- Carries a glass encoder disc on the end of a servo motor's shaft.
- Datum: the face of a shim, 14 mm across, that the hub stands on. The disc's seat belongs 9.45 mm above it.
- Shaft: 7.99 mm across up to 9.7 mm above the datum, then an M5 thread. Its 2 mm wide key rises to a radius of 4.8 mm and sets the disc's angle.
- An M5 flange nut, 11.8 mm across, clamps the hub at 2 N m.
- Disc: 31 mm across, 1 mm thick, with a 13.3 mm hole. It is shifted until its tracks run true to the hub's bore within 0.005 mm, then glued.
- The hub passes a hole that narrows to 14.7 mm, 3.1 to 6.1 mm up; then a board 7.5 mm from the axis, up to 7.1 mm; then a sensor at 10.5 mm.
- 4,500 rpm. 20,000 a year.

Everything here hangs on the disc's seat being square to the bore, so both are cut in one chucking from bar, along with the pilot. C360 brass turns fast and clean. The hub is then parted off, its back is turned and the keyway broached.

The body is 13 mm across, which leaves at least 0.8 mm in the narrow hole. Above it a 17 mm flange, 1.5 mm thick, gives the glue a ring 1.85 mm wide, and it stays 2 mm clear of the sensor. The pilot is also 13 mm, 0.3 mm smaller than the disc's hole. That play is the room for centring the tracks.

The hub is 11.45 mm long, so it ends 1 mm beyond the disc and past the end of the 8 mm seat. The nut therefore presses on brass, never on glass or the shaft's step. At 2 N m it clamps with about 2 kN, or 25 MPa in the body. The keyway reaches a 5 mm radius and clears the key's top.

The model, in CadQuery:

```python
"""Encoder hub."""

import math
import cadquery as cq

BRACKET_END_AT = 95
PLATFORM_H = 1.5
RING_PROUD = 0.2  # the bearing that carries the shim stands this far out of its bracket
RETAINER_AT = BRACKET_END_AT + PLATFORM_H + RING_PROUD
HUB_BORE = 8
KEY_W = 2
KEY_RISE = 1
HOUSING_H = 8.3
DETECTOR_AT = BRACKET_END_AT + HOUSING_H
DETECTOR_T = 1
CHIP = (6, 5, 1.6)
MASK_T = 0.5
OPTICAL_GAP = 0.25
SHIM = (14, HUB_BORE, 0.5)  # picked for each motor to set the optical gap
HUB_AT = RETAINER_AT + SHIM[2]
DISC_AT = DETECTOR_AT + DETECTOR_T + CHIP[2] + MASK_T + OPTICAL_GAP
HUB_D, HUB_FLANGE_D, HUB_FLANGE_T, HUB_PILOT_D, HUB_PILOT_H = 13, 17, 1.5, 13, 2
NUT_AT = DISC_AT + HUB_PILOT_H


def stepped(start, steps):
    """The contour of a stepped shaft from its end, with a lead-in on each step."""
    points = []
    for d, end in steps:
        points += [(d / 2 - 0.4, start), (d / 2, start + math.copysign(0.4, end - start)), (d / 2, end)]
        start = end
    return points


HUB_L, DISC_Z = NUT_AT - HUB_AT, DISC_AT - HUB_AT

hub = (
    cq.Workplane("XZ")
    .polyline([
        (HUB_BORE / 2, 0.4),
        (HUB_BORE / 2 + 0.4, 0),
        *stepped(0, [(HUB_D, DISC_Z - HUB_FLANGE_T), (HUB_FLANGE_D, DISC_Z)]),
        *stepped(HUB_L, [(HUB_PILOT_D, DISC_Z)])[::-1],
        (HUB_BORE / 2, HUB_L),
    ])
    .close()
    .revolve(360, (0, 0), (0, 1))
)
keyway = cq.Workplane("XY").box(HUB_BORE / 2 + KEY_RISE, KEY_W, HUB_L, centered=(False, True, False))

result = hub.cut(keyway)
```
